- Crossbar that carries two small cameras side by side; their spacing is set by hand.
- Datum: the middle of a miniature rail on the bar's front face; y along it, z up; millimetres.
- Rail: 12 wide, 225 long, with M3 screws at 25 pitch, nine in all.
- Each camera hangs on a carriage 34.7 long and 27 wide. The carriages' middles must stop at 63 and 88 either side of the datum.
- A thumb screw on each camera presses on the bar at z = 22 to lock it.
- Behind: a mast 60 wide, with M5 threads at y = ±18, z = 20.
- Each camera with lens, light and bracket weighs about 0.25 kg.
- The bar moves at up to 100 mm/s in a clean room.
- Build rate: 30 a year.

The cameras are light, so the bar's job is to be flat and to give each carriage firm ends. It is milled from 6061, 260 x 45 x 12 mm, with the rail's nine M3 threads tapped right through.

The bar reaches from 15 mm below the rail's middle to 30 mm above. The upper strip takes the two mast screws, sunk 5.5 mm, and gives the thumb screws a face to press on.

Four 5 mm dowels stop the carriages. An outer one stands at 88 + 17.35 + 2.5 = 107.85 mm and an inner one at 63 − 17.35 − 2.5 = 43.15 mm, on both sides. They sit at z = −10, which is 1.5 mm clear of the rail but in the way of the wider carriage. Each is pressed 8 mm deep; the hole runs 1 mm further, which leaves 3 mm of bar behind.

CAD program (build123d, mm):

```python
"""Camera bar. Its back face is x = 0 and its front face x = 12; the rail's middle, the brief's datum, lies at z = 193."""

from build123d import *

UP = (0, 0, 1)
RIGHT = (1, 0, 0)
LEFT = (-1, 0, 0)
BACK = (0, 1, 0)
CUT = Mode.SUBTRACT
PITCH = {3: 0.5, 4: 0.7, 5: 0.8, 6: 1, 8: 1.25, 9.73: 0.907, 10: 1.5, 12: 1.75, 16: 2}  # ISO coarse; 9.73 is G1/8
CLEARANCE = {3: 3.4, 4: 4.5, 5: 5.5, 6: 6.6, 8: 9, 10: 11, 12: 13.5}  # ISO 273 medium
COUNTERBORE = {3: 6.5, 4: 8.2, 5: 10.2, 6: 11, 8: 15, 10: 18}  # for ISO 4762 heads
LEAD_IN = 0.5


def pm(value, about=0):
    """Two values, either side of about."""
    return about - value, about + value


def grid(us, vs):
    return [(u, v) for u in us for v in vs]


def row(pitch, count, about=0):
    return [about + pitch * (k - (count - 1) / 2) for k in range(count)]


def at_x(x, points):
    return [(x, y, z) for y, z in points]


def facing(point, way):
    """The place at point whose z runs along way."""
    return Plane(origin=point, x_dir=BACK if abs(way[0]) > 0.5 else RIGHT, z_dir=way).location


def across(axis, value):
    """The sketch plane square to an axis: x has (y, z), y has (x, z), z has (x, y)."""
    return {"x": Plane.YZ.offset(value), "y": Plane.XZ.offset(-value), "z": Plane.XY.offset(value)}[axis]


def pull(sketch, axis, span, mode):
    extrude(sketch.sketch, amount=abs(span[1] - span[0]), dir={"x": RIGHT, "y": BACK, "z": UP}[axis], mode=mode)


def rounded(axis, span, u, v, r, mode=Mode.ADD):
    """A rectangle with round corners, extruded over span along axis."""
    with BuildSketch(across(axis, min(span))) as sketch:
        with Locations((sum(u) / 2, sum(v) / 2)):
            RectangleRounded(abs(u[1] - u[0]), abs(v[1] - v[0]), r)
    pull(sketch, axis, span, mode)


def pegs(points, way, d, length, mode=Mode.ADD):
    with Locations(*[facing(p, way) for p in points]):
        Cylinder(d / 2, length, align=(Align.CENTER, Align.CENTER, Align.MIN), mode=mode)


def drilled(points, way, d, depth):
    pegs(points, way, d, depth, CUT)


def cleared(points, way, m, depth, sunk=0):
    """Clearance holes for screws of size m, counterbored by sunk."""
    drilled(points, way, CLEARANCE[m], depth)
    if sunk:
        drilled(points, way, COUNTERBORE[m], sunk)


def tapped(points, way, m, depth, blind=True):
    """Threads at their major diameter; under a blind one the tap drill runs three pitches on."""
    drilled(points, way, m, depth)
    if blind:
        drilled(points, way, round(m - PITCH[m] + 0.01, 1), depth + 3 * PITCH[m])


def seat(points, way, d, depth):
    """Bores for bearings, pilots and dowels, each with its lead-in."""
    drilled(points, way, d, depth)
    if d < 8:  # room under the reamer
        drilled(points, way, round(d - 0.2, 1), depth + 1)
    with Locations(*[facing(p, way) for p in points]):
        Cone(d / 2 + LEAD_IN, d / 2, LEAD_IN, align=(Align.CENTER, Align.CENTER, Align.MIN), mode=CUT)


class Sizes:
    def __init__(self, **sizes):
        self.__dict__.update(sizes)


RAIL_12 = Sizes(w=12, high=8, waist=10, pitch=25, m=3, screw_l=10, sunk=4.5, h=13, gap=3, wide=27, long=34.7, steel=21.7, holes=grid(pm(7.5), pm(10)), thread=3, deep=3.5)
DATUM_D, PIN_D, STOP_PIN_D, PIN_PRESS = 4, 5, 8, 0.02  # dowel diameters, of which this bar takes only PIN_D, and how much smaller their holes are
PIN_IN = {DATUM_D: 7, PIN_D: 8, STOP_PIN_D: 14}
BAR_L, BAR_T, BAR_Z, BAR_RAIL_Z, BAR_RAIL_L = 260, 12, (178, 223), 193, 225
BAR_SCREWS = grid(pm(18), [BAR_RAIL_Z + 20])
CAMERA_SPAN = 88
CAMERA_SET = 25
BAR_PINS = grid([s * y for s in (-1, 1) for y in (CAMERA_SPAN + RAIL_12.long / 2 + PIN_D / 2, CAMERA_SPAN - CAMERA_SET - RAIL_12.long / 2 - PIN_D / 2)], [BAR_RAIL_Z - 10])


def rail_holes(size, length):
    return row(size.pitch, int((length - 12) // size.pitch) + 1)


def pin_holes(points, way, d):
    seat(points, way, d - PIN_PRESS, PIN_IN[d])


def bar_rail_screws():
    return grid(rail_holes(RAIL_12, BAR_RAIL_L), [BAR_RAIL_Z])


with BuildPart() as bar:
    rounded("x", (0, BAR_T), pm(BAR_L / 2), BAR_Z, 3)
    cleared(at_x(BAR_T, BAR_SCREWS), LEFT, 5, BAR_T, 5.5)
    tapped(at_x(BAR_T, bar_rail_screws()), LEFT, 3, BAR_T, blind=False)
    pin_holes(at_x(BAR_T, BAR_PINS), LEFT, PIN_D)

result = bar.part
```
